A linear guide runs along the top of a glue machine's left portal, and glue and fingers must be kept out of it. The cover closes the top, and the inner side down to a slot through which a bridge plate travels, its upper face 41.5 mm below the supporting surfaces. Measured from the portal's outer face and front, a flange takes M3 screws at x 12, y 68, 440, 800 and 1160, and a strip at the front takes two more at x 56.5 and 102, y 68. A sheet edge supports the rear at y 1180. The front panel's roll ends at y 60, and the inner wall, x 111.5 to 113, rises level with the cover's top as far as y 155. From y 225 to 1055 its upper edge, which is the slot's lower side, lies 52.5 mm below the supporting surfaces. Someone may lean on the inner edge with 100 N, and the plate must still pass. 120 a year.

The inner edge has no support along its length, because the bridge passes under it. So the cover is one DC01 sheet, 1.5 mm thick, with a lip folded down along that edge.

The lip is 40 mm high and does two jobs. It closes the side down to 3 mm above the bridge plate, and it makes the edge a beam between the front strip and the rear sheet. With 100 N at mid-length, lip and top together sag about 0.6 mm, so the plate still clears there. Near the front, where the sheet is flat, it gives more, and that end is to be tested.

The cover alone doesn't keep fingers out. From y 225 to 1055 the slot under the lip is 14 mm high, enough for a finger to reach the guide, and the lip can't come lower because the plate runs there. Closing the slot to 1 mm above and below the 8 mm plate would still leave 10 mm, which a finger enters, and the guide is only 50 mm behind. So the cabinet's designer is asked for a guard round the whole travel of the bridge and its hoses, with closed sides, gaps of 6 mm at most and a roof 2.1 m above the floor. The controls stay outside it. Its left side stands clear of the portal's outer face, so that this cover still lifts off, and has a door there besides the one at the front. Both doors stay locked until the drives are off and the bridge stands still. Until this guard is fitted, fingers aren't kept out, and the machine mustn't run.

The lip starts at y 156, just behind the raised inner wall. Ahead of that the top is flat and stops at x 109, beside the wall.

All six screws enter from above, so the cover lifts off for cleaning the guide. It is laser-cut, brushed to a 0.3 mm edge break, folded and powder-coated.

The model, in OpenSCAD:

```openscad
// Left beam cover, where it lies in the machine: x from the portal's outer face, y from its front, z from the floor. The supporting surfaces are at z 1195.5.

$fn = 96;

CLEARANCE = 3.4; // M3
D = 1180;
SHEET = 1.5;
EDGE_BREAK = 0.3; // the panels' cut edges are brushed to this before folding
PORTAL = 113;
GANTRY_W = 1005;
PORTAL_Z = 1197;
PORTAL_NOSE = 60;
LEDGE_Y = PORTAL_NOSE + 8;
BAY_X = GANTRY_W / 2;
BAY_W = GANTRY_W - 2 * PORTAL;
SLOT_Y = 155;
SLOT_Z = [1143, 1157]; // the bridge passes through this slot in each portal
BEAM_COVER_SCREWS = [for (y = [LEDGE_Y, 440, 800, 1160]) [12, y]];
LEDGE_SCREWS = [for (x = [PORTAL / 2, BAY_X - BAY_W / 2 - 11]) [x, LEDGE_Y]];

bend = 2 * SHEET; // outside radius of the fold
fold_y = [SLOT_Y + 1, D - 2];
fold_w = fold_y[1] - fold_y[0];
eps = 0.01;

// A flat panel with both sides of its cut edges broken.
module panel(size) {
    e = EDGE_BREAK;
    hull() {
        translate([0, 0, e]) cube([size[0], size[1], SHEET - 2 * e]);
        translate([e, e, 0]) cube([size[0] - 2 * e, size[1] - 2 * e, SHEET]);
    }
}

// The middle of the folded sheet's section, between the broken edges; x is the distance from the bend's axis.
module core() {
    translate([bend - SHEET + EDGE_BREAK, -fold_y[1]])
        square([SHEET - 2 * EDGE_BREAK, fold_w]);
}

module section() {
    hull() {
        core();
        translate([bend - SHEET, -fold_y[1] + EDGE_BREAK])
            square([SHEET, fold_w - 2 * EDGE_BREAK]);
    }
}

// Sheet folded down over the portal's inner face.
module folded() {
    top = PORTAL / 2 - bend;
    drop = PORTAL_Z - bend - SLOT_Z[1];
    translate([PORTAL - bend, 0, PORTAL_Z - bend]) rotate([90, 0, 0]) {
        rotate_extrude(angle = 90) section();
        translate([-top, 0, 0]) rotate([90, 0, 90])
            linear_extrude(top) section();
        rotate([90, 0, 0]) hull() {
            linear_extrude(drop - EDGE_BREAK) section();
            linear_extrude(drop) core();
        }
    }
}

module clear(points) {
    for (p = points)
        translate([p[0], p[1], PORTAL_Z - SHEET - eps])
            cylinder(d = CLEARANCE, h = SHEET + 2 * eps);
}

module beam_cover() {
    difference() {
        union() {
            translate([0, PORTAL_NOSE + 0.5, PORTAL_Z - SHEET])
                panel([PORTAL - 2 * SHEET - 1, D - PORTAL_NOSE - 0.5]);
            folded();
        }
        clear(BEAM_COVER_SCREWS);
        clear(LEDGE_SCREWS);
    }
}

beam_cover();
```
